This lid closes a hose-proof switch box, steadies the top of its 10 mm shaft in a 14 mm bush from 49 to 64 mm above the joint, and carries a clear dome on a flat top at 64; its four screws must stay with it when loosened. Measured from the shaft's axis, x right and y back, the base has a spigot 118.85 mm across and 10 mm high with an O-ring, and M6 threads at (±49.5, -60) and (±22, 69); its cable entry housings, 37 mm wide at the joint, run from x = -64 to 64 at y = -35 and back to y = 80 at x = 0, and the lid covers them; the dome takes four M4 screws on an 80 mm circle and a 66 x 1.5 O-ring, and a mask inside it has 1.4 mm pegs at x = ±29.3. Switches and cams fill the inside to about 28 mm up, the end of the bolt that holds the air unit reaches to 54 mm left of the axis at height 62, and a rolled rating plate 14 mm wide goes outside; 3,000 a year.

The lid is a deep shell with bosses, drafted one way, so it is die-cast in A380. Joint, bush seat and threads are machined, and the outside is powder-coated.

A 119 mm bore slides over the base's spigot, with a 1 mm lead-in so that the O-ring isn't cut. The sides rise to 44 mm, and the roof then slopes in to a top 75 mm across. Straight sides would run into the bolt's end on the left. The slope clears it only while the lid is shut: the lid must rise 40 mm to leave the shaft, whose top is at 89 mm, but the roof would meet the bolt's end after 8 mm, and the air unit would have to come off first. The designer of the air unit's bracket is therefore asked for an M6 x 16 bolt, put in from the lid's side so that its head faces the lid. The bracket's near face is 72 mm left of the axis; less a 1.6 mm washer and a 4 mm head, the bolt then reaches only to 66.4 mm. The lid, 64 mm to the left at its widest, lifts past it with 2.4 mm to spare while the air unit stays on. A 16 mm bolt left the present way round would end at 62.6 mm and still catch the lid. The slope also leaves room to put the bolt in while the lid is on.

Each screw ear has a short tapped web, from 9.3 to 12 mm up, with a wider cored hole below it. A waisted M6 screw with 9 mm of thread at its tip hangs under that web when loosened.

The dome's O-ring lies in a groove 1.2 mm deep, for 20% squeeze. The M4 holes are blind, in bosses under the roof. The plate gets a raised, curved land on the slope with two blind holes for its rivets.

The model, in CadQuery:

```python
"""Box lid."""

from math import asin, atan2, cos, degrees, radians, sin, tan
import cadquery as cq

DRAFT = 1.5
BOX_R = 64
WALL = 4.5
SPIGOT_R = 59.5
SPIGOT_H = 10
EAVES, LID_TOP, LID_TOP_R = 44, 64, 37.5
ENTRY_Y = -35
ENTRY_R = 18
REAR_FACE = 80  # the base's rear cable entry ends here
EAR_D = 21
EAR_UP = 19
EAR_SEAT = 12
EAR_WEB = 9.3
EARS = [(49.5, -60), (22, 69), (-22, 69), (-49.5, -60)]
LID_BUSH = (14, LID_TOP - 15, LID_TOP)
DOME_PCD = 80
DOME_SEAL = (33.75, 2, 1.2)
PEGS = [(side * 29.3, 0) for side in (1, -1)]
PLATE_AT = 42
PLATE_R = 53.5
PLATE_T = 0.5
PLATE_ROLL = 87
PLATE_LAND = 0.6
PLATE_ARC = 68
RIVET_SPREAD = 18


def polar(r, angle):
    return r * cos(radians(angle)), r * sin(radians(angle))


def circle_of(d, n=4):
    """Holes on a circle, straddling the centre lines."""
    return [polar(d / 2, 360 * (k + 0.5) / n) for k in range(n)]


def turned(points, arc=360):
    """Revolves (radius, height) points about the z axis."""
    return cq.Workplane("XZ").polyline(points).close().revolve(arc, (0, 0, 0), (0, 1, 0))


def turned_at(points, at):
    """The same turned feature at several places."""
    feature = turned(points).val()
    return cq.Workplane("XY").pushPoints(at).eachpoint(lambda loc: feature.moved(loc))


def rod(d, start, end, at=((0, 0),), taper=0):
    """Round bosses or holes along z; they narrow from start to end."""
    tip = d / 2 - abs(end - start) * tan(radians(taper))
    return turned_at([(0, start), (d / 2, start), (tip, end), (0, end)], at)


def drilled(d, depth, at, tap=None):
    """Blind holes, with the drill's point; tap is the thread's diameter and depth."""
    mouth = [(tap[0] / 2, 0), (tap[0] / 2, -tap[1]), (d / 2, -tap[1])] if tap else [(d / 2, 0)]
    return turned_at([(0, 0), *mouth, (d / 2, -depth), (0, -depth - 0.3 * d)], at)


def block(xs, ys, zs, r=0, taper=0):
    """A box between limits, its upright edges rounded; it narrows from zs[0] to zs[1]."""
    plan = cq.Sketch().rect(xs[1] - xs[0], ys[1] - ys[0])
    if r:
        plan = plan.vertices().fillet(r)
    return (
        cq.Workplane("XY", origin=(sum(xs) / 2, sum(ys) / 2, zs[0]))
        .placeSketch(plan)
        .extrude(zs[1] - zs[0], taper=taper)
    )


def ears(height, rim, rear_web):
    """The four screw bosses with their webs, and the rim between the front pair."""
    body = block((-EARS[0][0], EARS[0][0]), (-62.5, -40), (0, rim), taper=2.5)
    body = body.union(rod(EAR_D, 0, height, EARS, DRAFT))
    for x, y in EARS:
        web = (
            cq.Workplane("XY")
            .transformed(rotate=(0, 0, degrees(atan2(y, x))), offset=(0.87 * x, 0.87 * y, 0))
            .rect(20, 7 if y < 0 else rear_web)
            .extrude(height, taper=DRAFT)
        )
        body = body.union(web)
    return body


def corner_pocket(corners, depth):
    """Cores one of the joint's front corners out."""
    plan = cq.Sketch().polygon([*corners, corners[0]]).vertices().fillet(1.2)
    return cq.Workplane("XY").placeSketch(plan).extrude(depth, taper=5)


ROOF = degrees(atan2(LID_TOP - EAVES, BOX_R - 1 - LID_TOP_R))
ON_ROOF = (
    cq.Location((0, 0, 0), (0, 0, 1), PLATE_AT)
    * cq.Location((PLATE_R, 0, LID_TOP - (PLATE_R - LID_TOP_R) * tan(radians(ROOF))), (0, 1, 0), ROOF)
    * cq.Location((0, 0, PLATE_LAND), (0, 0, 1), 90)
)


def plate_point(angle):
    """A point of the rating plate, seen square to the roof: so many degrees along its arc."""
    u, v = polar(PLATE_ARC, angle)
    return v, PLATE_ARC - u


def rivet_seats():
    """On the rating plate, square to its rolled face."""
    return [
        ON_ROOF
        * cq.Location((0, y, -PLATE_ROLL), (0, 1, 0), degrees(asin(x / PLATE_ROLL)))
        * cq.Location((0, 0, PLATE_ROLL + PLATE_T))
        for x, y in map(plate_point, (-RIVET_SPREAD, RIVET_SPREAD))
    ]


def plate_land():
    land = turned(
        [(PLATE_R - 8, EAVES), (PLATE_R + 7, EAVES), (PLATE_R + 5.5, LID_TOP), (PLATE_R - 6.5, LID_TOP)], arc=62
    ).rotate((0, 0, 0), (0, 0, 1), PLATE_AT - 31)
    roll = cq.Workplane("XZ", origin=(0, 0, -PLATE_ROLL)).circle(PLATE_ROLL).extrude(30, both=True)
    return land.intersect(cq.Workplane(obj=roll.val().moved(ON_ROOF)))


def lid_room():
    rivet_pads = [(seat * cq.Location((0, 0, -3))).toTuple()[0][:2] for seat in rivet_seats()]
    return (
        turned([(0, -1), (SPIGOT_R - 0.4, -1), (SPIGOT_R - 1.7, EAVES - 1.5), (LID_TOP_R - 1.5, LID_TOP - WALL), (0, LID_TOP - WALL)])
        .edges("%CIRCLE and (not <Z)")
        .fillet(3)
        .union(block((-4, 4), (-57.5, -30), (EAVES - 6, LID_TOP - 9), 2, 2.5))
        .cut(rod(22, LID_TOP, LID_BUSH[1], taper=3))
        .cut(rod(11, LID_TOP, LID_TOP - 14, circle_of(DOME_PCD), taper=3))
        .cut(rod(9, LID_TOP, EAVES, rivet_pads, taper=3))
    )


def lid_casting():
    casting = (
        turned([(0, 0), (BOX_R, 0), (BOX_R - 1, EAVES), (LID_TOP_R, LID_TOP), (0, LID_TOP)])
        .edges(cq.selectors.NearestToPointSelector((0, 0, EAVES)))
        .fillet(5)
        .edges(">Z")
        .fillet(2)
        .union(ears(EAR_UP, 8.5, 14))
        .union(block((-BOX_R, BOX_R), (ENTRY_Y - ENTRY_R - 0.5, ENTRY_Y + ENTRY_R + 3), (0, 9), 3, 2))
        .union(block((EARS[2][0], EARS[1][0]), (50, REAR_FACE), (0, 4), 3, 2))  # covers the rear entry
        .union(block((-8, 8), (-66.5, -30), (0, LID_TOP - 4.5), 6, 1))
        .union(rod(15.5, EAVES + 4, LID_TOP, circle_of(DOME_PCD), taper=2))
        .union(plate_land())
        .cut(lid_room())
    )
    for corners in (((41, -50), (60.5, -50), (60.5, -24)), ((24, -59.5), (37, -59.5), (37, -53))):
        pocket = corner_pocket(corners, 5)
        casting = casting.cut(pocket).cut(pocket.mirror("YZ"))
    return (
        casting
        .cut(rod(12, EAR_UP, EAR_SEAT, EARS, taper=3.5))
        .cut(rod(7.7, 0, EAR_WEB, EARS, taper=3))
    )


r, width, depth = DOME_SEAL
seal_groove = (
    cq.Workplane("XY", origin=(0, 0, LID_TOP - depth))
    .circle(r + width / 2)
    .circle(r - width / 2)
    .extrude(depth)
)

lid = (
    lid_casting()
    .cut(turned([(0, 0), (SPIGOT_R + 0.6, 0), (SPIGOT_R, 1), (SPIGOT_R, SPIGOT_H + 1), (0, SPIGOT_H + 1)]))
    .cut(rod(*LID_BUSH))
    .cut(rod(6, EAR_WEB, EAR_SEAT, EARS))
    .cut(seal_groove)
    .cut(drilled(3.3, 10, [(x, y, LID_TOP) for x, y in circle_of(DOME_PCD)], (4, 8.5)))
    .cut(drilled(1.8, 2.3, [(x, y, LID_TOP) for x, y in PEGS]))
    .cut(drilled(2.5, 3.2, rivet_seats()))
)

result = lid
```
